The tiller of a pallet truck turns on an upright spindle. It may turn 90° each way and should click into place straight ahead. Design the piece on the spindle that does both.

Heights count from the top plate, the rest from the spindle's axis. The spindle's steel head is 70 mm in diameter, from 2 to 29 mm up. Two steel blocks, 12.7 mm high, stand on the plate. Each has a stop face 10 mm ahead of the axis, facing rearward, which runs from 37 to 53 mm out to its side. The click comes from a bought ball plunger, M8 x 18, whose ball drops into a hardened hole in the plate, 45 mm straight behind the axis.

Someone may throw 1,000 N sideways against the lowered grip, 480 mm out. Expect 300 a year.

Both jobs lie at the same radius, so one short tongue can do them. It points straight back from the spindle's head and is 20 mm wide. Its flank therefore meets the block's face, 10 mm ahead of the axis, exactly at 90°.

The sideways push makes 480 Nm, or 10.7 kN at the block's middle, 45 mm out. At the root, 10 mm further in, the tongue sees 107 Nm. With 12.7 x 20 mm of section that is 126 MPa, comfortable for S355.

The piece is laser-cut from 12.7 mm plate. Its inner end is hollowed to a 35 mm radius, so it fits the head and is welded to it. It reaches out to 54 mm, 1 mm beyond the blocks. Set 3 mm above the plate, it overlaps them by 9.7 mm in height.

An M8 thread right through it, 45 mm from the axis, holds the ball plunger, which can be screwed up or down to set the click.

The model, in FreeCAD:

```python
"""Tiller dog, about the spindle's axis, with x pointing ahead. Its underside is z = 0, which lies 3 mm above the top plate."""

import FreeCAD as App
import Part
from FreeCAD import Vector

T13 = 12.7
SPINDLE_HEAD = 70
DOG_W = 20
DOG_END = 54
DETENT_R = 45

# it carries the detent and meets a stop at each end of the turn
dog = Part.makeBox(DOG_END, DOG_W, T13, Vector(-DOG_END, -DOG_W / 2, 0))
corners = [e for e in dog.Edges
           if abs(e.CenterOfMass.x + DOG_END) < 1e-5 and abs(e.CenterOfMass.z - T13 / 2) < 1e-5]
dog = dog.makeFillet(3, corners)
dog = dog.cut(Part.makeCylinder(SPINDLE_HEAD / 2, T13 + 2, Vector(0, 0, -1)))
dog = dog.cut(Part.makeCylinder(8 / 2, T13 + 2, Vector(-DETENT_R, 0, -1)))

result = dog
Part.show(result)
```
